- Purpose: stop drips and dust from entering a prosthetic palm between the feet of its four fingers.
- Datum: the flat bar on which the feet stand. x = 0 is the feet's palm-side face, plus toward the palm; y = 0 is the hand's middle. The bar ends at x 0 as well; in front of it the sensor leads go down into the palm.
- Feet: 14 × 14 mm and 3.5 mm high, at y ±9 and ±27.
- Each foot has a notch in its palm-side face, 4 mm wide and 3 mm deep, for two thin motor leads. Its inner corners have a radius of 1.6 mm, and it runs on down through the bar. The leads are about 0.8 mm thick and slide in it as the finger bends.
- A sensor board lies on each foot, 5.6 mm wide, its middle 4.95 mm to the minus-y side of the foot's. It overhangs to x 3.5, and its leads drop beneath it.
- Surrounding walls: y ±35.9; x -14.4 behind; bowed out to about x 9.4 in front. The front wall is a shell that goes on after the seal; two of its screw bosses, at y ±18, rise 0.7 mm above the bar's top.
- Fitted after the feet, from the palm side; removable for service.
- No load. 200 a year.

Since it goes in after the feet and from one side, the seal is a comb whose teeth slide between the feet. It is flat, so I laser-cut it from closed-cell foam 3.5 mm thick, level with the feet. Closed cells don't soak up water. It must be a foam without chlorine, such as polyethylene: neoprene and PVC give off hydrogen chloride under the laser.

- The edges round the feet and at the walls have 0.4 mm of squeeze. The slots are 13.2 mm wide for 14 mm feet, and the teeth between feet are 4.8 mm wide in 4 mm gaps.
- The outline is 72.6 mm wide and reaches from x -14.8 to 9.8, so it also presses on the walls. Over the front shell's two bosses the foam gives way by 0.7 mm.
- A small tongue, as wide as the notch, enters each foot. It reaches the notch's floor at x -3, with its corners rounded to 1.6 mm like the notch's, and takes the two motor leads side by side in a round-ended slot 1.6 mm wide and 1.2 mm deep, open toward the floor. A tongue that stopped 0.8 mm short, with a hollow of 1 mm radius for the leads, would leave about 3 mm² open in each foot, where drips and dust get in. The slot leaves about 0.6 mm² round the leads, so that they can slide; a little dust or damp can still pass there.
- An opening beside each tongue passes the sensor leads. It ends at x 2.9, under the board, which roofs it.

The model, in build123d:

```python
"""Knuckle seal. A comb of closed-cell foam, pushed between the fingers' feet from the palm's side; it shuts the palm against drips and dust"""

import math
from bisect import bisect
from itertools import accumulate
from build123d import *

KNUCKLE_X = -7
FINGER_PITCH = 18
FINGER_Y = [(k - 1.5) * FINGER_PITCH for k in range(4)]
FOOT_TOP, FOOT_SOLE, FOOT_W = 14.5, 18, 14
WIRE_NOTCH = (3, 4)  # deep, wide
SENSOR_BOARD = (14.5, 5.6, 0.8)
SENSOR_Z = 4.95
KNUCKLE_SEAL, KNUCKLE_SEAL_T, SQUEEZE = (0, -36.3, 36.3, -9.8, 26, 4.9), FOOT_SOLE - FOOT_TOP, 0.4  # outline: height, y from and to, -x from and to, fullness
CUT = Mode.SUBTRACT
UPRIGHT = Plane((0, 0, 0), x_dir=(0, 0, 1), z_dir=(-1, 0, 0))  # lays a section level: its y stays y, its z becomes -x


def section(x, y0, y1, z0, z1, n):
    """A superellipse across X: n = 2 is an ellipse, 6 nearly a rectangle."""
    edges, turns = [], [k * math.pi / 400 for k in range(401)]
    for high in ((z1 - z0) / 2, (z0 - z1) / 2):
        fine = [Vector(x, (y0 + y1) / 2 + (y1 - y0) / 2 * math.copysign(abs(math.cos(t)) ** (2 / n), math.cos(t)),
                       (z0 + z1) / 2 + high * round(math.sin(t), 12) ** (2 / n)) for t in turns]
        run = [0, *accumulate((b - a).length for a, b in zip(fine, fine[1:]))]
        spots = [(bisect(run, s := run[-1] * k / 12) - 1, s) for k in range(1, 12)]
        points = [fine[0], *(fine[i] + (fine[i + 1] - fine[i]) * ((s - run[i]) / (run[i + 1] - run[i])) for i, s in spots), fine[-1]]
        ways = [Vector(0, 0, math.copysign(run[-1] / 12, way * high)) for way in (1, -1)]
        edges.append(Edge.make_spline(points, ways, parameters=list(range(13)), scale=False))
    return Wire(edges)


front = KNUCKLE_X + FOOT_W / 2
with BuildPart() as seal:
    with BuildSketch():
        add(Face(UPRIGHT * section(*KNUCKLE_SEAL)))
        with Locations((front - FOOT_W - 2 * SQUEEZE, 0)):
            Rectangle(20, 80, align=(Align.MAX, Align.CENTER), mode=CUT)
        with Locations(*[(front - SQUEEZE, y) for y in FINGER_Y]):
            Rectangle(20, FOOT_W - 2 * SQUEEZE, align=(Align.MAX, Align.CENTER), mode=CUT)
        with Locations(*[(front, y) for y in FINGER_Y]):
            RectangleRounded(2 * WIRE_NOTCH[0], WIRE_NOTCH[1], 1.6)  # a tongue fills the notch to its floor
            with Locations((-WIRE_NOTCH[0], 0)):  # the motor's two leads slide here, side by side
                SlotOverall(2 * 1.2, 1.6, mode=CUT)
            with Locations((-2, -SENSOR_Z)):  # the sensor's leads pass here, roofed by its board
                RectangleRounded(4.9, SENSOR_BOARD[1] - 0.8, 0.8, align=(Align.MIN, Align.CENTER), mode=CUT)
    extrude(amount=KNUCKLE_SEAL_T, dir=(0, 0, 1))

result = seal.part
```
